The dust box of a robot vacuum has a niche at its rear for a spring latch, open at the top. Close it, permanently and airtight. The box is clear polycarbonate.

Datum: the niche's front wall, and the top of its walls. The niche is 14.7 mm deep to the rear and 30 mm wide, with walls 1.5 mm thick. Behind it a finger opening 24 mm wide goes through the box's round skin, whose radius is 157.1 mm about a point 139.5 mm ahead of the datum. The skin is 2 mm thick and rises 2 mm above the niche's walls; the opening is cut down from its top.

- The latch's side rims, 13 to 14.6 mm from the middle, rest 4.8 mm down. They must stop after 3 mm of lift.
- The latch's spring, 4.3 mm inside, stands 7.5 mm behind the front wall and pushes up with 2.6 N at full lift.
- A filter seal leans on the cap's front and side edges. Up to 2 mm of height is free.

A finger may pull the latch against its stop with 15 N. Suction above is 1.8 kPa. 100,000 a year.

The cap has to be welded to the box for good, so it is the same clear polycarbonate, moulded.

It is a plate 1.8 mm thick that lies on the niche's walls and overlaps them by 1.4 mm in front and at the sides. Those edges are plain and upright, as the filter's seal leans on them. At the rear a tongue 23.2 mm wide fills the top of the finger opening and follows the skin 0.3 mm inside it.

An ultrasonic weld closes the front and the sides. A flat underside would melt unevenly and could leak, so a ridge 0.5 mm high and 0.6 mm wide runs along the middle of the 1.4 mm overlap there, and melts first.

The weld can't close the rear. Beside the tongue the plate ends flush with the niche's rear edge, with nothing under it to weld to, and the tongue stands 0.4 mm clear of the opening on each side. Once the cap is welded, a bead of thick light-curing adhesive fills these gaps, along the plate's rear edge and both sides of the tongue. It also fills the plate's two rounded rear corners, where it meets the ends of the weld. The adhesive is thick so that it doesn't run down onto the latch.

Two ribs hang down 1.8 mm, 0.2 mm inside the niche's side walls. They locate the cap for welding, and they stop the latch's rims after 4.8 - 1.8 = 3 mm. As they stand right beside the welded edge, a finger's 15 N goes into the box's walls and hardly bends the plate.

A peg 3.6 mm across and 2.5 mm long centres the spring. A 1.6 mm bore in it keeps the section thin, so that the clear top doesn't sink.

CAD program (FreeCAD, mm):

```python
"""Latch cap. x runs to the rear and z up; the niche's front wall is at x = 139.5, the top of its walls at z = 51."""

import math

import FreeCAD as App
import Part
from FreeCAD import Vector

BIN_SEAM = 53
BIN_R = 157.1
NICHE_X = (139.5, 154.2)
NICHE_Y = 15
LATCH_LIFT = 3
FINGER_Y = 12
SIDES = (-1, 1)


def plate(x0, x1, y0, y1, z0, z1, r):
    """A box between the given limits, its upright edges rounded."""
    corner = Vector(min(x0, x1), min(y0, y1), min(z0, z1))
    box = Part.makeBox(abs(x1 - x0), abs(y1 - y0), abs(z1 - z0), corner)
    upright = [e for e in box.Edges if e.BoundBox.ZLength > abs(z1 - z0) / 2]
    return box.makeFillet(r, upright)


def frustum(x0, x1, y, z, height, inset):
    """A block hanging from z; its front and sides move in by the inset on the way down."""
    block = Part.makeWedge(x0, 0, -y, -y + inset, x0 + inset,
                           x1, height, y, y - inset, x1)
    block.rotate(Vector(0, 0, 0), Vector(1, 0, 0), -90)
    block.translate(Vector(0, 0, z))
    return block


TRAY_Z = (BIN_SEAM - 2, BIN_SEAM - 0.2)
LATCH_TOP = BIN_SEAM - 6.8
LATCH_SPRING_X, LATCH_PEG = NICHE_X[0] + 7.5, 2.5


def in_finger_opening(x, z):
    """Plan of what stands in the bin's finger opening, from x out to the bin's skin."""
    r = BIN_R - 0.3
    y = FINGER_Y - 0.4
    x_side = math.sqrt(r ** 2 - y ** 2)
    sides = Part.makePolygon([Vector(x_side, y, z), Vector(x, y, z), Vector(x, -y, z), Vector(x_side, -y, z)])
    skin = Part.Arc(Vector(x_side, -y, z), Vector(r, 0, z), Vector(x_side, y, z)).toShape()
    return Part.Face(Part.Wire(sides.Edges + [skin]))


under, top = TRAY_Z
cap = plate(NICHE_X[0] - 1.4, NICHE_X[1], -NICHE_Y - 1.4, NICHE_Y + 1.4, under, top, 1)
parts = [in_finger_opening(NICHE_X[1] - 1, under).extrude(Vector(0, 0, top - under))]

# a ridge that melts in the ultrasonic weld, in front and at the sides; adhesive seals the rear
inset = 0.5 * math.tan(math.radians(30))
ridge = frustum(NICHE_X[0] - 1, NICHE_X[1] - 0.3, NICHE_Y + 1, under, 0.5, inset)
parts.append(ridge.cut(frustum(NICHE_X[0] - 0.4, 180, NICHE_Y + 0.4, under, 0.5, -inset)))

for s in SIDES:  # locate the cap and end the latch's lift
    parts.append(plate(NICHE_X[0] + 0.2, NICHE_X[1] - 0.2, s * (NICHE_Y - 0.2), s * (NICHE_Y - 1.6),
                       under, LATCH_TOP + LATCH_LIFT, 0.6))

peg_base = Vector(LATCH_SPRING_X, 0, under - LATCH_PEG)
peg = Part.makeCylinder(3.6 / 2, LATCH_PEG, peg_base)
parts.append(peg.cut(Part.makeCylinder(1.6 / 2, LATCH_PEG, peg_base)))

result = cap.multiFuse(parts).removeSplitter()
Part.show(result)
```
